Compressed air at 7 bar has to pass from a fixed housing into a turning sleeve, at any angle and at up to 55 rpm. The fixed half of that joint is yours. It sits between two angular bearings and also keeps their outer rings apart.

Outside is a 125 mm housing bore, with a 5 mm air hole at the part's mid-height. Inside turns a hardened steel spacer, 90 mm across and 24 mm long, with its air hole at mid-height. The spacer parts the inner rings, and any difference in length changes the bearings' preload.

The bearings' outer rings offer a face from 110 to 125 mm diameter. Inner rings and cages turn within 106 mm, the rings level with that face.

Use two bought PTFE glide seals, which need grooves 101 mm across and 4.2 wide. They will leak a little. The only breather is above the upper bearing; below the lower one is a lip seal that must not be blown out. Yearly quantity: 150.

Length matters most here, so the part is 24 mm long and its faces are ground on one table with the spacer. It is C45, because aluminium would outgrow the steel spacer by 24 x 0.000011 x 20 = 0.005 mm for every 20 K and shift the preload.

The grooves are turned in one chucking. At mid-height an air channel runs round the outside and another round the bore, each 5 mm wide, joined by a 4 mm cross hole. Neither the housing's port nor the spacer's hole therefore has to line up with it. The glide seals are centred 5 mm from each end, with O-rings outside at the same heights.

Both faces are recessed by 1 mm up to 110 mm diameter, so only the outer rings touch. The 90.4 mm bore clears the spacer by 0.2 mm all round.

A 3 mm hole runs from face to face, opposite the cross hole. Air that slips past the lower seal escapes through it to the breather.

CAD program (CadQuery, mm):

```python
"""Air manifold."""

import cadquery as cq

EDGE = 0.5
PLAY = 0.1
GROOVE_W = 4
GROOVE_DEEP = 2.4
B7016 = (80, 125, 22)
ROTARY_SEAL = (90, 101, 4.2)
MANIFOLD_H = 24
AIR_D = 5
MANIFOLD_OUT = B7016[1] - PLAY
MANIFOLD_IN = ROTARY_SEAL[0] + 0.4
STEP_D, STEP_DEEP, STEP_EDGE = 110, 1, 0.3
MANIFOLD_SEALS, CHANNEL_AT, CROSS_D = (5, MANIFOLD_H - 5), (MANIFOLD_H - AIR_D) / 2, 4
LEAK_AT, LEAK_D = (-53.5, 0), 3  # air that gets past the lower seals goes up to the breather
MANIFOLD_GROOVES = [(B7016[1] - 2 * GROOVE_DEEP, z - GROOVE_W / 2, GROOVE_W) for z in MANIFOLD_SEALS] + [(120, CHANNEL_AT, AIR_D)]
MANIFOLD_RECESSES = [(ROTARY_SEAL[1], z - ROTARY_SEAL[2] / 2, ROTARY_SEAL[2]) for z in MANIFOLD_SEALS] + [(96, CHANNEL_AT, AIR_D)]

r_out, r_in, r_step = MANIFOLD_OUT / 2, MANIFOLD_IN / 2, STEP_D / 2

# ring with a stepped bore
manifold = (
    cq.Workplane("XZ")
    .polyline([
        (r_out - EDGE, 0),
        (r_out, EDGE),
        (r_out, MANIFOLD_H - EDGE),
        (r_out - EDGE, MANIFOLD_H),
        (r_step + STEP_EDGE, MANIFOLD_H),
        (r_step, MANIFOLD_H - STEP_EDGE),
        (r_step, MANIFOLD_H - STEP_DEEP),
        (r_in + EDGE, MANIFOLD_H - STEP_DEEP),
        (r_in, MANIFOLD_H - STEP_DEEP - EDGE),
        (r_in, STEP_DEEP + EDGE),
        (r_in + EDGE, STEP_DEEP),
        (r_step, STEP_DEEP),
        (r_step, STEP_EDGE),
        (r_step + STEP_EDGE, 0),
    ])
    .close()
    .revolve(360, (0, 0, 0), (0, 1, 0))
)

# grooves outside and recesses in the bore
for d, z, width in MANIFOLD_GROOVES:
    manifold = manifold.cut(
        cq.Workplane("XY", origin=(0, 0, z)).circle(d / 2 + 8).circle(d / 2).extrude(width)
    )
for d, z, width in MANIFOLD_RECESSES:
    manifold = manifold.cut(cq.Workplane("XY", origin=(0, 0, z)).circle(d / 2).extrude(width))

# cross hole between the air channels
manifold = manifold.cut(
    cq.Workplane("YZ", origin=(B7016[1] / 2, 0, MANIFOLD_H / 2)).circle(CROSS_D / 2).extrude(-17)
)

# leak hole
manifold = manifold.cut(
    cq.Workplane("XY").moveTo(*LEAK_AT).circle(LEAK_D / 2).extrude(MANIFOLD_H)
)

result = manifold
```
